The stand of a heavy rotating machine bolts down on this pad at floor level. The machine overhangs forward, so the stand tries to tip.

Datum: centre of the cable opening, y to the rear.

- The stand's foot covers x ±518, y -243 to +403.
- Six M20 foot screws at x ±450, y -205, -80 and +360; they reach 27 mm below the foot.
- Two upright webs carry the pad from below, at x 400 to 420 on each side, y -305 to +385; they are welded to it.
- Cables and hoses pass through an opening of 140 by 100 mm.
- Worst pull: 31 kN on each rear screw.
- Nothing may show outside the foot.
- One per machine, 100 a year.

The rear screws decide the thickness. Each pulls 31 kN at a point 30 mm outside the web. If only 80 mm of the pad's length works there, the stress is 31,000 × 30 / (80 × 30² / 6) = 78 MPa in a 30 mm plate, well inside S235.

The same 30 mm takes the screws' full 27 mm in threads tapped right through. Nuts would have to be held from below, where nobody can reach once the floor is closed round the pad.

The outline repeats the foot's, with 12 mm corners, so nothing shows beside it. The cable opening has 30 mm corners.

The blank is flame cut, drilled in a jig to match the foot, and painted after welding.

CAD program (build123d, mm):

```python
"""Stand pad. The program's origin lies at floor level, 1700 mm in front of the cable opening's centre; y runs to the rear, and the pad's top is at z = 0."""

import functools
import math
from dataclasses import dataclass, replace
from build123d import *

Z = Vector(0, 0, 1)
CAP = "ISO4762"
BUTTON = "ISO7380"
FLUSH = "ISO10642"
STUD = "ROD"
WOOD = "WOOD"
DOWEL = "ISO2338"
STANDOFF = "male-female hexagon standoff"
PITCH = {3: 0.5, 4: 0.7, 5: 0.8, 6: 1, 8: 1.25, 10: 1.5, 12: 1.75, 16: 2, 20: 2.5}
CAP_HEAD = {3: 5.5, 4: 7, 5: 8.5, 6: 10, 8: 13, 10: 16, 12: 18, 16: 24, 20: 30}
BUTTON_HEAD = {3: 5.7, 4: 7.6, 5: 9.5, 6: 10.5, 8: 14, 10: 17.5}
STANDOFF_STUB = {3: 6, 5: 8, 6: 10}
WASHER_T = 3
PAD_T = 30
PLINTH_HALF = 520
PLINTH_Y = (1455, 2105)
SHEET = 2
FOOT_T = 40
DUCT_AT = (0, 1700)


def level(z):
    return Plane.XY.offset(z)


def rod(at, way, d, length):
    return Solid.make_cylinder(d / 2, length, Plane(Vector(at), z_dir=way))


def grid(us, vs):
    return [(u, v) for u in us for v in vs]


def pair(half, middle=0):
    return middle - half, middle + half


def shrunk(limits, by):
    return limits[0] + by, limits[1] - by


def bend_at(a, b, c, r):
    """Four points on the arc of radius r that rounds the corner b."""
    u, v = (a - b).normalized(), (c - b).normalized()
    half = math.acos(u.dot(v)) / 2
    centre, start = b + (u + v).normalized() * (r / math.sin(half)), b + u * (r / math.tan(half))
    sweep = math.copysign(180 - 2 * math.degrees(half), v.cross(u).Z)
    return [centre + (start - centre).rotate(Axis.Z, sweep * k / 3) for k in range(4)]


def runs_of(points, wall=0, closed=False):
    """Straights (two points) and arcs (four) of the line through (u, v, corner radius), moved to its left by wall."""
    ps, n = [Vector(p[0], p[1]) for p in points], len(points)
    normals = [Z.cross(ps[(k + 1) % n] - ps[k]).normalized() for k in range(n if closed else n - 1)]
    sides = [(normals[k - 1], normals[k]) if closed else (normals[max(k - 1, 0)], normals[min(k, n - 2)]) for k in range(n)]
    ps = [p + (a + b) * (wall / (1 + a.dot(b))) for p, (a, b) in zip(ps, sides)]
    corners = [bend_at(ps[k - 1], ps[k], ps[(k + 1) % n], points[k][2] - math.copysign(wall, a.cross(b).Z)) if points[k][2:] and points[k][2] else [ps[k]] for k, (a, b) in enumerate(sides)]
    runs = []
    for k, corner in enumerate(corners):
        runs += [corner] * (len(corner) > 1)
        if (closed or k < n - 1) and (corner[-1] - corners[(k + 1) % n][0]).length > 1e-6:
            runs.append([corner[-1], corners[(k + 1) % n][0]])
    return runs


def edges_of(runs):
    return [Edge.make_line(*r) if len(r) == 2 else Edge.make_three_point_arc(r[0], r[1], r[3]) for r in runs]


def outline(points):
    """The face inside the corners (u, v) or (u, v, radius)."""
    face = Face(Wire(edges_of(runs_of(points, closed=True))))
    return face if face.normal_at().Z > 0 else -face


def rect(us, vs, r=0):
    return outline([(us[0], vs[0], r), (us[1], vs[0], r), (us[1], vs[1], r), (us[0], vs[1], r)])


def turned(points, angle=360):
    """The body that the outline of (r, z, corner radius) sweeps about z."""
    return Solid.revolve(Plane.XZ * outline(points), angle, Axis.Z)


@dataclass(frozen=True)
class Screws:
    """Like screws. A seat is the point under a head and the way out of the work; grip is what the shank passes before its thread bites."""

    kind: str
    d: int
    length: int
    grip: float
    seats: tuple

    def __add__(self, other):
        return replace(self, seats=self.seats + other.seats)

    def at(self, *frames):
        return replace(self, seats=tuple(((f * Pos(p)).position, (f * Pos(out)).position - f.position) for f in frames for p, out in self.seats))

    def within(self, frame):
        return self.at(frame.inverse())

    def both_sides(self):
        return self + replace(self, seats=tuple((Vector(-p.X, p.Y, p.Z), Vector(-out.X, out.Y, out.Z)) for p, out in self.seats))

    def topped(self, kind, length, grip):
        """The screws that go into these standoffs."""
        return Screws(kind, self.d, length, grip, tuple((p + out * (self.length + grip), out) for p, out in self.seats))

    @property
    def places(self):
        return [Plane(p, z_dir=out).location for p, out in self.seats]

    @property
    def nuts(self):
        """Where nuts stand, on the far side of the grip."""
        return [Plane(p - out * self.grip, z_dir=-out).location for p, out in self.seats]

    @property
    def name(self):
        return f"{self.kind} {'M' * (self.kind not in (WOOD, DOWEL))}{self.d}x{self.length}"

    @property
    def thread_end(self):
        return (STANDOFF_STUB[self.d] if self.kind == STANDOFF else self.length) + 2 * PITCH[self.d]

    @property
    def screw(self):
        return fastener(self.kind, self.d, self.length)


def screws(kind, d, length, grip, plane, points, out=1):
    """Heads on these points of a plane; with out = -1 they lie on its far side."""
    return Screws(kind, d, length, grip, tuple((plane.from_local_coords(p), plane.z_dir * out) for p in points))


def tap(*sets, through=0):
    """Tapped holes, drilled two pitches past the thread, or tapped right through a wall of that thickness."""
    for s in sets:
        r, core, end = s.d / 2, (s.d - PITCH[s.d]) / 2, s.thread_end
        floor = [(0, -s.grip - through - 1), (r, -s.grip - through - 1)] if through else [(0, -end - 2 * PITCH[s.d]), (core, -end - 2 * PITCH[s.d]), (core, -end), (r, -end)]
        hole = turned([*floor, (r, 1 - s.grip), (0, 1 - s.grip)])
        add([at * hole for at in s.places], mode=Mode.SUBTRACT)


@functools.cache
def fastener(kind, d, length):
    r = d / 2
    tip = [(0, -length), (r - 0.5, -length), (r, 0.5 - length)]
    with BuildPart() as screw:
        if kind == STANDOFF:
            with BuildSketch():
                RegularPolygon(CAP_HEAD[d] / 2, 6, major_radius=False)
            extrude(amount=length)
            add(rod((0, 0, 0), -Z, d, STANDOFF_STUB[d]))
            add(rod((0, 0, length), -Z, d, min(length - 2, 2.5 * d)), mode=Mode.SUBTRACT)
            return screw.part
        if kind == DOWEL:
            add(rod((0, 0, 0), Z, d, length))
            chamfer(screw.edges().filter_by(GeomType.CIRCLE), d / 10)
            return screw.part
        if kind == CAP:
            head = [(r, 0), (CAP_HEAD[d] / 2, 0), (CAP_HEAD[d] / 2, 0.9 * d), (CAP_HEAD[d] / 2 - 0.1 * d, d), (0, d)]
        elif kind == BUTTON:
            head = [(r, 0), (BUTTON_HEAD[d] / 2, 0), (BUTTON_HEAD[d] / 2, 0.1 * d), (0.7 * d, 0.38 * d), (0.4 * d, 0.55 * d), (0, 0.55 * d)]
        else:
            rim = {FLUSH: 1.12 * d, WOOD: d}.get(kind, r)
            head = [(r, r - rim)] * (rim > r) + [(rim, 0), (0, 0)]
        add(turned(tip + head))
        if kind != STUD:
            with BuildSketch(level(head[-1][1])):
                RegularPolygon((0.4 if kind == CAP else 0.28) * d, 6, major_radius=False)
            extrude(amount=-0.45 * d, mode=Mode.SUBTRACT)
    return screw.part


def frame(origin, x, z):
    return Plane(Vector(origin), x_dir=x, z_dir=z).location


FOOT_SCREWS = screws(CAP, 20, 70, FOOT_T + WASHER_T, level(FOOT_T + WASHER_T), grid(pair(450), (1495, 1620, 2060)))


def stand_footprint():
    """The foot's outline, with the opening for cables and hoses. A sheet cover, the plinth, stands round the foot; its sizes set the outline."""
    half, (near, far) = PLINTH_HALF - SHEET, shrunk(PLINTH_Y, SHEET)
    return rect(pair(half), (near, far), 12) - rect(pair(70, DUCT_AT[0]), pair(50, DUCT_AT[1]), 30)


with BuildPart() as pad:
    with BuildSketch(level(-PAD_T)):
        add(stand_footprint())
    extrude(amount=PAD_T)
    tap(FOOT_SCREWS, through=PAD_T)

result = pad.part
```
